Two of these tie an ROV's three hull rings together and carry its thrusters; 60 a year.

Datum: centre of the back face, x toward the bow, y up, z outboard. The rings' flats, 51 mm high, touch the back at x 0 and ±127.5; the outer ring faces are 290 mm apart. The middle ring has M3 threads at x ±20.4, y ±7. Thruster pegs, 18.8 (along x) × 16.8 mm, R3.5, enter at x 0 and ±127.5, and their shoulders stand at z 12. The end pegs run on 9.5 mm into sockets in the end rings, where a second screw locks them, and so hold the rail to those rings. Round accessory pegs of 22.7 mm enter at x ±63.75. Every peg is locked by 3 mm screws along y at z 6. The tow fitting bolts to the stern end with two M3 screws at y ±12, z 6, and is removed often.

Loads: 100 N knocks on a thruster, 71.5 mm outboard of the middle shoulder or 86 mm outboard of an end one, and 75 N of tow pull. The rail lies high on the vehicle, so weight in water must be close to nil. Fresh and sea water.

A bar that must nearly float suits ABS, milled mostly from its outer face. It measures 290 × 34 × 12 mm; the peg shoulders fix the thickness.

Five sockets go right through. The three keyed ones are 19 × 17 mm, which gives the pegs 0.2 mm of play and leaves 8.5 mm of rail above and below to carry the knock. The round ones, 23 mm, leave 5.5 mm, enough for light accessories. Each has a 3.4 mm cross hole at mid-thickness, counterbored at both edges.

Eight pockets, 33 × 10 mm, leave a 4 mm floor and a 4 mm web between each pair. They take out 21 g in air, though only 1 g in water, and four of them seat the heads of the middle ring's screws.

The stern end has two 4 mm holes, 9 mm deep, for heat-set inserts, because the tow screws are undone often. The centreline of each end stays solid. A screw there would lock nothing, since at z 6 the end pegs are bored along y only, and a hole in the bow end would cost a set-up of its own.

The model, in build123d:

```python
"""Side rail."""

from build123d import *

M3_CLEAR = 3.4
M3_INSERT_D = 4
M3_INSERT_HOLE = 9
FRAME_L = 290
RING_L = 35
RING_AT = (FRAME_L - RING_L) / 2
SOCKET_D = 23
LEAD_IN = 0.5
LOCK_BORE = 6
LOCK_DEPTH = 2.5
KEY_L = 19
KEY_W = 17
KEY_R = 3.5
KEY_DEPTH = 12
RAIL_H, RAIL_T, RAIL_CORNER = 34, 12, 1
RAIL_KEYS, RAIL_SOCKETS = [-RING_AT, 0, RING_AT], [-RING_AT / 2, RING_AT / 2]
RAIL_LOCK_BORE, RAIL_LOCK_DEPTH = 6.5, 3.2
POCKET_L, POCKET_W, POCKET_R, POCKET_Y, POCKET_FLOOR = 33, 10, 3.5, 7, 4
POCKETS = [(k * RING_AT / 4, s * POCKET_Y) for k in (-3, -1, 1, 3) for s in (-1, 1)]
RAIL_SCREW_X = RING_AT / 4 - (POCKET_L - POCKET_W) / 2
BRIDLE_SCREW_Z = 12


def turned(outline):
    """A solid of revolution about z from (r, z) corners."""
    with BuildPart() as solid:
        with BuildSketch(Plane.XZ):
            Polygon(*outline, align=None)
        revolve(axis=Axis.Z)
    return solid.part


def socket(depth):
    """The room of a peg socket under z = 0, with its lead-in."""
    r = SOCKET_D / 2
    return turned([(0, -depth), (r, -depth), (r, -LEAD_IN), (r + LEAD_IN, 0), (0, 0)])


def key_socket():
    """The room of a keyed socket under z = 0, long along x, with its lead-in."""
    with BuildPart() as room:
        with BuildSketch():
            RectangleRounded(KEY_L, KEY_W, KEY_R)
        extrude(amount=-KEY_DEPTH)
        with BuildSketch(Plane.XY.offset(-LEAD_IN)):
            RectangleRounded(KEY_L, KEY_W, KEY_R)
        extrude(amount=LEAD_IN, taper=-45)
    return room.part


def lock_hole(length, bore=LOCK_BORE, depth=LOCK_DEPTH):
    """The room of a cross hole along z, counterbored at both ends."""
    r, h = M3_CLEAR / 2, length / 2
    return turned([(0, -h), (bore / 2, -h), (bore / 2, depth - h), (r, depth - h), (r, h - depth), (bore / 2, h - depth), (bore / 2, h), (0, h)])


RAIL_INSERTS = [Pos(-FRAME_L / 2, s * BRIDLE_SCREW_Z, RAIL_T / 2) * Rot(0, -90, 0) for s in (-1, 1)]  # in the stern end, for the tow bridle

with BuildPart() as rail:
    with BuildSketch():
        RectangleRounded(FRAME_L, RAIL_H, RAIL_CORNER)
    extrude(amount=RAIL_T)
    with Locations(*[(x, 0, RAIL_T) for x in RAIL_SOCKETS]):
        add(socket(RAIL_T), mode=Mode.SUBTRACT)
    with Locations(*[(x, 0, RAIL_T) for x in RAIL_KEYS]):
        add(key_socket(), mode=Mode.SUBTRACT)
    with BuildSketch(Plane.XY.offset(POCKET_FLOOR)):
        with Locations(*POCKETS):
            RectangleRounded(POCKET_L, POCKET_W, POCKET_R)
    extrude(amount=RAIL_T, mode=Mode.SUBTRACT)
    with GridLocations(2 * RAIL_SCREW_X, 2 * POCKET_Y, 2, 2):
        Hole(M3_CLEAR / 2)
    with Locations(*[Pos(x, 0, RAIL_T / 2) * Rot(90, 0, 0) for x in RAIL_SOCKETS + RAIL_KEYS]):
        add(lock_hole(RAIL_H, RAIL_LOCK_BORE, RAIL_LOCK_DEPTH), mode=Mode.SUBTRACT)
    with Locations(*RAIL_INSERTS):
        Hole(M3_INSERT_D / 2, M3_INSERT_HOLE)

result = rail.part
```
